Under the driver's console of a mining rig, an opening in the 12 mm steel floor gives access to the hoses and steering below. Design its lid, which also carries the console. From the opening's centre, the opening reaches 415 mm to each side and 240 mm fore and aft. The console weighs 60 kg; its foot is 350 by 250 mm, centred 80 mm ahead of that point, with four M12 bolts on a 300 by 200 mm pattern. One 22 mm and two 16 mm cables come up through the middle of the foot. The seat's foot begins 415 mm behind the opening's centre. The operator steps on the lid and leans on the console. Make 20 a year.

The lid is a flat plate of 12 mm S235, 870 by 610 mm, cut, drilled and painted. Strength doesn't ask for 12 mm: 1,600 N in the middle of the 480 mm span gives 192 Nm, about 10 MPa. The thickness is there for the console's four M12 threads, which get a full diameter of steel and need no nuts underneath.

It overlaps the opening by 20 mm at the sides and 65 mm fore and aft. The wider laps take four M12 bolts on an 800 by 560 mm pattern, 40 mm beyond the opening's edge. The rear edge stays 110 mm clear of the seat's foot.

A 60 mm hole in the middle of the console's pattern passes the three cables with room to spare. The console has to come off first, and the lid alone weighs about 50 kg, so it takes two people to lift. That is fair for rare access.

The model, in FreeCAD:

```python
"""Floor hatch."""

import FreeCAD as App
import Part
from FreeCAD import Vector

DECK_T = 12
CLEAR = {4: 4.5, 6: 6.6, 8: 9, 10: 11, 12: 13.5, 16: 17.5, 20: 22, 24: 26}  # clearance holes


def grid(w, h, x=0, y=0, nx=2, ny=2):
    """nx by ny points, w by h over all, about x, y."""
    return [(x + w * (i - (nx - 1) / 2) / max(nx - 1, 1), y + h * (j - (ny - 1) / 2) / max(ny - 1, 1)) for i in range(nx) for j in range(ny)]


def moved(points, x, y):
    return [(u + x, v + y) for u, v in points]


def rect(x0, x1, y0, y1, t, r):
    """A plate from x0, y0 to x1, y1 with corners of radius r."""
    box = Part.makeBox(x1 - x0, y1 - y0, t, Vector(x0, y0, 0))
    return box.makeFillet(r, [e for e in box.Edges if e.BoundBox.ZLength > t / 2])


def plate(blank, t, holes):
    """A cut plate. holes: {diameter: centres}."""
    return blank.cut([Part.makeCylinder(d / 2, t + 2, Vector(x, y, -1)) for d, centres in holes.items() for x, y in centres])


HATCH_Y = 1070
HATCH_BOLTS = grid(800, 560)
CONSOLE_AT, CONSOLE_BOLTS = (0, 1150), grid(300, 200)

holes = {CLEAR[12]: HATCH_BOLTS, 12: moved(CONSOLE_BOLTS, 0, CONSOLE_AT[1] - HATCH_Y), 60: [(0, CONSOLE_AT[1] - HATCH_Y)]}

result = plate(rect(-435, 435, -305, 305, DECK_T, 20), DECK_T, holes)
Part.show(result)
```
